A 150 W resonant converter, fed from 390 V, needs the transformer that makes its 12 V output and isolates it from the mains. It is soldered into 1.6 mm holes in a 1.6 mm board; from its centre, the mains-side holes are at x -10, y -10 and 0, and the output holes at x 10, y -10, -5, 5 and 10. Heat sinks stand at x -12.5 and 12.2, an insulated wall at y -15.9, inside it a bare, earthed steel lip at y -15.4 from 22.4 mm above the board upward, and another core at y 14.8. Creepage from mains copper to output copper must be 6 mm or more, by any path, without relying on tape. We build 20,000 converters a year.

The creepage path that is easily missed runs over the core: ferrite counts as a conductor, so only the distances from copper up to it and down again add up. The former therefore has a 3.5 mm high base that lifts the core off the board, and 3.5 + 3.5 = 7 mm. That covers the pins and the board's copper only. The winding touches the core at the top and bottom of the window, so with plain enamelled wire the distance there is 0 and the 6 mm is missed. I therefore specify triple-insulated wire, stripped only at the pins, for both windings: a plain one on either side leaves only the 3.5 mm from the core to the other side's copper. The core at y 14.8 is 0.8 mm from ours, and a plain winding that touches it leaves 0.8 + 3.5 = 4.3 mm over both cores, so I ask its designer to use triple-insulated wire for every winding there too, including any auxiliary one.

I specify a bought EE28 ferrite pair on an upright former. The core is 11 mm across the barrier, 28 along it and 20.5 high, 24 above the board in all. Standing that way, it leaves both pin rows free on either side, 20 mm apart.

The former's base is 23 x 25 mm, so it fits between the heat sinks with 0.7 mm at the tighter side. The winding, including the wire's insulation of about 0.1 mm all round, is 21.5 x 18 mm and fills the 12.3 mm high window. Pins are 1.4 mm thick, for the output's current, and come 1.2 mm through the board.

CAD program (CadQuery, mm):

```python
"""Main transformer."""

import cadquery as cq

BOARD_T = 1.6
CORE_LIFT = 3.5  # so the way from mains copper over a core to output copper is 7, without counting the core's tape
LEAD_OUT = BOARD_T + 1.2
MAIN_LEADS = (1.6, [(-10, -10), (-10, 0), (10, -10), (10, -5), (10, 5), (10, 10)])
UP = (True, True, False)


def leads(hole, places, top):
    return (
        cq.Workplane("XY", origin=(0, 0, -LEAD_OUT))
        .pushPoints(places)
        .circle(hole / 2 - 0.1)
        .extrude(LEAD_OUT + top)
    )


def make_transformer(core, coil, former, hole, places):
    """An upright pair of E cores, wrapped in three turns of tape."""
    window = 0.6 * core[2]
    middle = cq.Workplane("XY", origin=(0, 0, CORE_LIFT + core[2] / 2))
    # both windings are of triple-insulated wire, because they touch the core
    winding = middle.box(*coil, window).edges("|Z").fillet(coil[1] / 3)
    return (
        cq.Workplane("XY", origin=(0, 0, CORE_LIFT))
        .box(*core, centered=UP)
        .cut(middle.box(core[0], coil[1] + 0.6, window))
        .union(winding)
        .union(cq.Workplane("XY").box(*former, CORE_LIFT, centered=UP))
        .union(leads(hole, places, 1))
    )


result = make_transformer((11, 28, 20.5), (21.5, 18), (23, 25), *MAIN_LEADS)
```
